- Body of an on-off valve for high-purity isopropyl alcohol: 25 L/min, up to 6 bar. It may not corrode or shed particles.
- Datum: where the flow axis crosses the stem's axis.
- Line: 19.05 × 1.6 mm tube, orbital-welded at 55 mm to each side. Few welders here are qualified for such pipework.
- Actuator: 64 mm square flange seated 26 mm above the datum, four M5 screws on a 50 mm square, O-ring 54 × 2. Its 49.9 mm spigot enters 4 mm.
- Its PTFE-faced plug, 20 mm across and 4 mm thick, shuts at 12 mm above the datum and lifts 5 mm.
- Support: 20 mm below the datum, two M6 screws from beneath at (−20, −16) and (20, 16) mm.
- No passage smaller than a 12 mm bore.
- 540 a year; no money for moulds.

With no mould to be paid for, the body is milled from a block of 316L, which bears the solvent. Its tube stubs are part of the block, so the only welds are the two orbital ones.

- **Stubs, 19.05 mm with a 15.85 bore.** They match the tube's wall and stand 23 mm out of the 64 mm block.
- **Seat.** Solvent rises through a 16 mm port in the middle, and the 20 mm plug covers its rim by 2 mm all round.
- **Outlet.** A 13 mm port, 18 mm to the side, starts 1.5 mm beyond the plug's edge. Its 133 mm² is the narrowest passage, and exceeds the 113 mm² of a 12 mm bore.
- **Chamber, 50 mm across and 14 deep.** That is 4 for the plug, 5 for its lift, 1 of clearance and 4 for the spigot, which it centres.
- **Threads.** The M6 holes lie diagonally, 5 mm clear of the bore. All threads are blind, and the M5 ones lie outside the O-ring, so none meets solvent.
- **Finish: deburred, then electropolished.** Left as milled, the body would miss the need to shed no particles: burrs stay where the ports break into the bores. They are removed through the stubs and the chamber, and the body is electropolished before it is welded into the line. That takes only about 0.02 mm off each face, so the stubs still match the tube and the chamber still centres the spigot.

The part in OpenSCAD (millimetres):

```openscad
// Valve body. Flow along x: in under the seat in the middle, out through the port beside it.
// Milled from 316L, deburred where the ports meet the bores, then electropolished before welding.

$fn = 96;
eps = 0.01;

// thread diameter, pitch, core
M5 = [5, 0.8, 4.2];
M6 = [6, 1, 5];

line = 19.05;
line_wall = 1.6;
line_bore = line - 2 * line_wall;
valve_base = 20;
valve_seat = 12;
valve_top = 26;
valve_end = 55;
valve_w = 64;
valve_corner = 4;
valve_chamber = 50;
inlet_end = 4;
outlet_start = 14;
valve_ports = [[16, [0, 0]], [13, [18, 0]]];  // inlet port, outlet port
bonnet_groove = [58.8, 53.2];  // for O-ring 54 x 2
bonnet_groove_depth = 1.5;
bonnet_thread = 12;
valve_foot_thread = 14;
valve_feet = [[-20, -16], [20, 16]];
bonnet_screws = [for (x = [-25, 25], y = [-25, 25]) [x, y]];

// A square block with corner radius r, between two heights.
module slab(w, h, z0, z1, r) {
    translate([0, 0, z0])
        linear_extrude(z1 - z0)
            offset(r) square([w - 2 * r, h - 2 * r], center = true);
}

module disc(d, z0, z1, at = [0, 0]) {
    translate([at[0], at[1], z0]) cylinder(d = d, h = z1 - z0);
}

// A cylinder along the x axis.
module rod(d, x0, x1) {
    translate([x0, 0, 0]) rotate([0, 90, 0]) cylinder(d = d, h = x1 - x0);
}

module ring(outside, inside, z0, z1) {
    translate([0, 0, z0])
        linear_extrude(z1 - z0)
            difference() {
                circle(d = outside);
                circle(d = inside);
            }
}

// Blind thread down from the origin, drilled three pitches deeper.
module tapped(thread, depth) {
    disc(thread[0], -depth, eps);
    disc(thread[2], -depth - 3 * thread[1], eps);
}

difference() {
    union() {
        slab(valve_w, valve_w, -valve_base, valve_top, valve_corner);
        rod(line, -valve_end, valve_end);
    }
    rod(line_bore, -valve_end - eps, inlet_end);
    rod(line_bore, outlet_start, valve_end + eps);
    disc(valve_chamber, valve_seat, valve_top + eps);
    for (port = valve_ports)
        disc(port[0], -2, valve_seat + eps, port[1]);
    ring(bonnet_groove[0], bonnet_groove[1], valve_top - bonnet_groove_depth, valve_top + eps);
    for (spot = bonnet_screws)
        translate([spot[0], spot[1], valve_top]) tapped(M5, bonnet_thread);
    for (spot = valve_feet)
        translate([spot[0], spot[1], -valve_base]) rotate([180, 0, 0]) tapped(M6, valve_foot_thread);
}
```
